- Closes the bottom of a panning housing round its fixed shaft, keeps water from the bearings and backs up their bonded outer rings against an 80 N pull on the housing along the shaft.
- Datum: the housing's hub face, Ø28.8; up is into the housing.
- Housing recess: Ø21.6, 1.9 mm deep. In it stands a bearing's outer ring, Ø19, with its lower face at +0.6. The inner ring must stay free.
- Four M1.6 threads in the hub face, on radius 12.3 mm at 45°, 135°, 225° and 315°.
- Shaft: Ø12 from -2.1 to +0.6, smooth enough for a seal. Its Ø22 flange begins at -2.1 and does not turn.
- The cap turns with the housing in a Ø30.4 well, at up to 60°/s.
- Rain and hose jets reach the well.
- Yearly need: 400.

There is 2.1 mm between the hub and the fixed flange, so the cap's plate is 1.7 mm thick and runs 0.4 mm clear. It is turned from aluminium 6061-T6 and anodised. Its Ø28.8 leaves 0.8 mm to the well's wall.

An internal groove, 1.3 mm wide and Ø13.7, holds a 12 × 1 O-ring on the shaft. The cord is squeezed by 15%.

A Ø21.57 pilot, 1.1 mm high, centres the cap in the recess and so centres that seal. The 0.8 mm left above the pilot becomes the groove for a second O-ring, 19 × 1, between cap and housing.

Inside the pilot, a ledge between Ø17 and Ø19.2 meets only the bearing's outer ring. A further 0.2 mm step keeps the inner ring free. Four countersunk M1.6 screws hold the cap with no head standing into the gap.

CAD program (build123d, mm):

```python
"""Seal cap. Holds the pan O-ring and shuts the bearings in; its pilot centres it in the body.

z = 0 is the cap's lower face; the hub face, the brief's datum, lies at z = 1.7. Up is into the housing.
Only CAP_Z and LOWER_Z, the heights of the cap's and the bearing's lower faces, count from the underside of the product's base.
"""

from math import cos, radians, sin
from build123d import *

CLEAR = {1.6: 1.8, 2: 2.3, 2.5: 2.8, 3: 3.4}
SINK = {1.6: 3.6, 2: 4.4, 2.5: 5.5}  # ISO 15065: the countersink in which an ISO 7046 head, with its rim, lies flush
SUNK = 0.1
PAN_BEARING = (10, 19, 5)  # 6800
SEAL_D = 12
SEAL_GROOVE_W = 1.3
SEAL_GROOVE_DEPTH = 0.85
SEAL_GROOVE_Z = 0.4
CAP_D = 28.8
CAP_Z = 5.7
CAP_T = 1.7
CAP_PILOT_H = 1.1
CAP_SCREW_R = 12.3
CAP_PILOT_D = PAN_BEARING[1] + 2 * SEAL_GROOVE_W
LOWER_Z = 8
HUB_BORE = 17
LOW = (Align.CENTER, Align.CENTER, Align.MIN)


def polar(r, angle):
    return r * cos(radians(angle)), r * sin(radians(angle))


def cap_screws():
    return [polar(CAP_SCREW_R, 45 + 90 * k) for k in range(4)]


def facing(point, outward):
    """A place whose Z points out of the face at that point."""
    return Location(Plane(origin=point, z_dir=outward))


def half_section(*points):
    """A turned profile from (diameter, z) corners."""
    with BuildSketch(Plane.XZ) as section:
        with BuildLine():
            Polyline(*[(d / 2, z) for d, z in points], close=True)
        make_face()
    return section.sketch


def countersunk(size, depth):
    """The hole for an ISO 7046 screw."""
    mouth = SINK[size] + 2 * SUNK
    with BuildPart() as hole:
        revolve(half_section((0, 0), (mouth, 0), (CLEAR[size], (CLEAR[size] - mouth) / 2), (CLEAR[size], -depth), (0, -depth)), Axis.Z)
    return hole.part


def seal_cap_profile():
    """Outside and bore, each from the pilot down, as (diameter, z)."""
    top, floor, pilot, ring_d, bore = CAP_T + CAP_PILOT_H, LOWER_Z - CAP_Z, CAP_PILOT_D - 0.03, PAN_BEARING[1] + 0.2, SEAL_D + 0.3
    return ([(pilot - 0.2, top), (pilot, top - 0.1), (pilot, CAP_T), (CAP_D, CAP_T), (CAP_D, 0)],
            [(ring_d, top), (ring_d, floor), (HUB_BORE, floor), (HUB_BORE, floor - 0.2), (bore, floor - 0.2), (bore, 0)])


outside, inside = seal_cap_profile()
with BuildPart() as cap:
    revolve(half_section(*outside, *inside[::-1]), Axis.Z)
    with Locations((0, 0, SEAL_GROOVE_Z)):
        Cylinder(SEAL_D / 2 + SEAL_GROOVE_DEPTH, SEAL_GROOVE_W, align=LOW, mode=Mode.SUBTRACT)
    with Locations(*[facing((x, y, 0), (0, 0, -1)) for x, y in cap_screws()]):
        add(countersunk(1.6, CAP_T), mode=Mode.SUBTRACT)

result = cap.part
```
